One part has to hold a motor and a rotor shaft at the right distance in each pod of a toy quadcopter. Datum: the shaft's axis, z = 0 at the body's seam, u outward.

The upper shell presses on it at z 0, and the lower shell carries it at z −1, inside a pod of 13.4 mm inner radius. The pod opens inboard into the arm, and bulges round the outer screw to u 16.3 inside. Its floor has a window for what hangs below; there, from z −4.2 down, the motor cover leaves a radius of 5.2 mm round the motor's axis and 3.9 mm round the shaft's. Shell screws of 1.7 mm pass at (−10.2, ±8.4) and (13, 0), outward and across. The lower shell has 2.75 mm sockets at (2, ±9.1), free down to z −2.9, where the guard's pegs end.

Two bronze bushes, 5 mm outside and 2 mm long, end at z 0.2 and z −8.7. The motor can, 8.5 mm, stands 11.25 mm inboard with its top at z −1. It comes in from below with its 4.1 mm pinion already on.

Lift pulls the lower bush up with 0.48 N. The gear mesh pushes with 0.7 N, and the motor runs warm. 400,000 a year.

The loads are small; what counts is that the centres stay at 11.25 mm and the press fits stay tight beside a warm motor. Nylon with 30 % glass is stiff and creeps little, and one moulding sets both bores.

The deck is 1 mm thick, to fit between the shells, with two short pegs for the sockets. From it hang the shaft's tube and the motor's socket, joined by a web.

Each bush presses into a 4.95 mm seat, 1.8 mm deep, and stops on a shoulder. Lift pushes the lower one against its shoulder, so it cannot work out.

A full press round the can would need a very exact bore. Here the bore is 8.6 mm, and only three ribs, 0.6 mm wide, grip the can over 5 mm. They are 0.09 mm tight, and the 0.8 mm wall flexes between them. A 4.6 mm hole in the deck lets the pinion through.

The part in FreeCAD (millimetres):

```python
"""Drive carrier."""

import math
import FreeCAD as App
import Part
from FreeCAD import Vector

DRAFT = 0.7
LUG_U = 13
CLEAR_D = 1.9
BOSS_D = 3.6
NECK_SCREWS = [(-10.2, 8.4), (-10.2, -8.4)]  # they clamp motor cover, carrier and both shells
PEGS = [(2, 9.1), (2, -9.1)]
PEG_D = 2.7
MODULE = 0.3
PINION_TEETH = 11
GEAR_TEETH = 64
CENTRES = MODULE * (PINION_TEETH + GEAR_TEETH) / 2
GEAR_HUB = (0.2, 7)
MOTOR_D = 8.5
MOTOR_GRIP = 5
DECK, DECK_R, TUBE_D, TUBE_L, SOCKET_L, SOCKET_WALL = 1, 10.7, 6.7, 8.5, 7, 0.8
BUSH_TIGHT, MOTOR_TIGHT = 0.05, 0.09  # both seat on shoulders
MOTOR_BORE, MOTOR_RIBS, MOTOR_RIB_W = MOTOR_D + 0.1, 3, 0.6  # only the ribs grip the can, and the socket's wall flexes between them; one faces the gear
DECK_WINDOWS, DECK_WINDOW_D, DECK_WINDOW_R = (45, 115, 245, 315), 4, 6.6
BUSH_D = 5
BUSH_L = 2
BUSH_PROUD = GEAR_HUB[0]
POD_SCREWS = [*NECK_SCREWS, (LUG_U, 0)]

ORIGIN, Z_AXIS = Vector(0, 0, 0), Vector(0, 0, 1)


def boss(d, tip, root, draft=DRAFT):
    """A round boss or core pin, d across at the height tip, and drafted toward the height root."""
    base, direction, height = Vector(0, 0, tip), Vector(0, 0, root - tip), abs(root - tip)
    if not draft:
        return Part.makeCylinder(d / 2, height, base, direction)
    return Part.makeCone(d / 2, d / 2 + height * math.tan(math.radians(draft)), height, base, direction)


def pin(d, start, end):
    return boss(d, start, end, 0)


def pad(length, width, tip, root, draft=DRAFT):
    """A rib or block, length x width at the height tip, and drafted toward the height root."""
    grow = abs(root - tip) * math.tan(math.radians(draft))
    wires = []
    for z, g in ((root, grow), (tip, 0)):
        x, y = length / 2 + g, width / 2 + g
        wires.append(Part.makePolygon([Vector(-x, -y, z), Vector(x, -y, z), Vector(x, y, z), Vector(-x, y, z), Vector(-x, -y, z)]))
    return Part.makeLoft(wires, True, True)


def slot(start, end, width):
    """A round-ended piece of the deck, between two centres."""
    a, b = Vector(*start, 0), Vector(*end, 0)
    along = (b - a).normalize() * (width / 2)
    side = Vector(-along.y, along.x, 0)
    outline = [
        Part.LineSegment(a - side, b - side),
        Part.Arc(b - side, b + along, b + side),
        Part.LineSegment(b + side, a + side),
        Part.Arc(a + side, a - along, a - side),
    ]
    return Part.Face(Part.Wire([curve.toShape() for curve in outline])).extrude(Vector(0, 0, -DECK))


seat_l, seat_d, socket_d = BUSH_L - BUSH_PROUD, BUSH_D - BUSH_TIGHT, MOTOR_D - MOTOR_TIGHT
motor = Vector(-CENTRES, 0, 0)

# deck
carrier = pin(2 * DECK_R, 0, -DECK).multiFuse([
    pin(MOTOR_D + 2 * (SOCKET_WALL + 0.2), 0, -DECK).translated(motor),
    slot(NECK_SCREWS[1], NECK_SCREWS[0], BOSS_D + 0.4),
    slot((0, 0), (LUG_U, 0), BOSS_D + 0.4),
]).removeSplitter()
holes = [pin(CLEAR_D, 0, -DECK).translated(Vector(x, y, 0)) for x, y in POD_SCREWS]
holes.append(pin(2 * 2.3, 0, -DECK).translated(motor))
for angle in DECK_WINDOWS:
    window = pin(DECK_WINDOW_D, 0, -DECK).translated(Vector(DECK_WINDOW_R, 0, 0))
    holes.append(window.rotated(ORIGIN, Z_AXIS, angle))
carrier = carrier.cut(holes)

# gear tube, motor socket and the rib between them
carrier = carrier.multiFuse([
    boss(TUBE_D, -TUBE_L, -DECK),
    pad(5, SOCKET_WALL, -SOCKET_L + 1, -DECK).translated(Vector(-CENTRES / 2 + 0.7, 0, 0)),
    boss(MOTOR_BORE + 2 * SOCKET_WALL, -SOCKET_L, -DECK).translated(motor),
]).removeSplitter()
carrier = carrier.cut(boss(MOTOR_BORE, -DECK, -SOCKET_L).translated(motor))

ribs = []
for i in range(MOTOR_RIBS):
    rib = pad(SOCKET_WALL, MOTOR_RIB_W, -SOCKET_L, -DECK).translated(Vector(MOTOR_BORE / 2, 0, 0))
    ribs.append(rib.rotated(ORIGIN, Z_AXIS, i * 360 / MOTOR_RIBS).translated(motor))
carrier = carrier.multiFuse(ribs).removeSplitter()
for core in (
    pin(socket_d, -DECK, -DECK - MOTOR_GRIP),
    boss(socket_d, -DECK - MOTOR_GRIP, -SOCKET_L),
    boss(socket_d, -SOCKET_L + 0.5, -SOCKET_L, 25),
):
    carrier = carrier.cut(core.translated(motor))

# pegs
carrier = carrier.multiFuse([boss(PEG_D - 0.4, -DECK - 1.4, -DECK, 8).translated(Vector(x, y, 0)) for x, y in PEGS]).removeSplitter()

# bush seats, the bore between them and their lead-ins
for core in (
    pin(seat_d, 0, -seat_l),
    pin(seat_d, -TUBE_L, -TUBE_L + seat_l),
    boss(BUSH_D - 1.3, -TUBE_L + seat_l, -seat_l),
    boss(seat_d, -0.2, 0, 30),
    boss(seat_d, -TUBE_L + 0.2, -TUBE_L, 30),
):
    carrier = carrier.cut(core)

result = carrier.removeSplitter()
Part.show(result)
```
